This is one of two crossing blades that shear pets' claws in a hand clipper. Datum: pivot axis; x runs back towards the grip, y up.

- It turns on a 4.9 mm round shank and slides flat against the opposite blade.
- The opposite blade has the same outline, turned over about x. On that blade the rear edge must meet a latch nose at x = 5.7, y = -7.3 in the outline's own coordinates.
- Opened 22 degrees, the pair must admit a 4.5 mm claw, 20 mm in front of the pivot. Shut, the edges must have passed each other.
- A latch screw's 2.8 mm shoulder passes through at (17, 8.3).
- A plastic grip, ending at x = 93, must be locked to it. At x = 55 the grip spans y = 15.4 to 22.3.
- The hand presses down with 150 N at x = 52; the cut takes 400 N.
- It gets wet, must last 3,000 cuts, and is never matched to its partner.
- 300,000 a year.

The blade needs a lasting edge, rust resistance and a flat sliding face, so it is stainless 420, blanked from coil, hardened to about 52 HRC, then ground flat to 1.8 mm.

The notch has a 2.8 mm edge radius. At 22 degrees the pair frames a hole 5.2 mm high; shut, the edges overlap by 2.4 mm. The 50 degree bevel faces outward and leaves the sliding face whole.

The neck just ahead of the grip is the weakest section, 5.6 mm deep: 150 N x 41.5 mm / (1.8 x 5.6² / 6) = 660 MPa, about half the hardened steel's yield.

Behind it the tang runs to x = 68, past the hand's load, and narrows to about 3 mm to stay inside the grip. Plastic fills a 3.4 mm hole at (26, 13.3) and locks the grip on. The pivot hole is 5 mm and the latch hole 2.9 mm, each 0.1 mm over its pin. At least 2.1 mm of steel is left beside the two tang holes, enough to pierce cleanly.

CAD program (FreeCAD, mm):

```python
"""Front blade."""

from math import radians, sin, tan
import FreeCAD as App
import Part
from FreeCAD import Vector

BLADE_T = 1.8  # ground from 2 mm strip
PIVOT_HOLE = 5
NOTCH_AT, NOTCH_R, BEVEL = (-19.6, 4), 2.8, 50
JAW = [(12, 10.4, 4), (-17, 3.4, 0), (-22, 3.1, 0), (-26.7, 3.1, 3), (-26.7, -3.4, 3)]
HEEL = [(6, -8.5, 0.9), (5, -4.6, 8), (7.2, 2.4, 1)]
TANG = [(11.2, 4.5, 2), (18.8, 4.5, 2), (22, 9.4, 2), (33, 8.6, 2), (39, 14.6, 12), (55, 18.6, 25), (67, 14.3, 1.4),
        (68, 17.2, 1.4), (55, 21.7, 28), (36, 17.4, 15), (24, 17.5, 3)]  # runs on through the grip
KEY_AT, KEY_D = (26, 13.3), 3.4  # the handle's plastic runs through the tang
LATCH_AT = (17, 8.3)
LATCH_HOLE = 2.9  # in tang and latch, for the latch screw's shoulder


def plate(corners):
    """A face from corners (x, y, radius)."""
    points = [Vector(x, y, 0) for x, y, _ in corners]
    bends = []  # start, middle and end of each corner's arc
    for i, (_, _, radius) in enumerate(corners):
        point = points[i]
        back = (points[i - 1] - point).normalize()
        ahead = (points[(i + 1) % len(points)] - point).normalize()
        half = back.getAngle(ahead) / 2
        inward = (back + ahead).normalize()
        setback = radius / tan(half)
        bends.append((
            point + back * setback,
            point + inward * (radius / sin(half) - radius),
            point + ahead * setback,
        ))
    edges = []
    for i, (start, middle, end) in enumerate(bends):
        edges.append(Part.LineSegment(bends[i - 1][2], start).toShape())
        if corners[i][2]:
            edges.append(Part.Arc(start, middle, end).toShape())
    return Part.Face(Part.Wire(edges))


steel = plate(JAW + HEEL + TANG).extrude(Vector(0, 0, BLADE_T))
for at, d in (((0, 0), PIVOT_HOLE), (LATCH_AT, LATCH_HOLE), (KEY_AT, KEY_D)):
    steel = steel.cut(Part.makeCylinder(d / 2, BLADE_T, Vector(*at, 0)))

# the cutting edge, bevelled outward
notch = Part.makeCone(
    NOTCH_R, NOTCH_R + BLADE_T / tan(radians(BEVEL)), BLADE_T, Vector(*NOTCH_AT, 0)
)

result = steel.cut(notch)
Part.show(result)
```
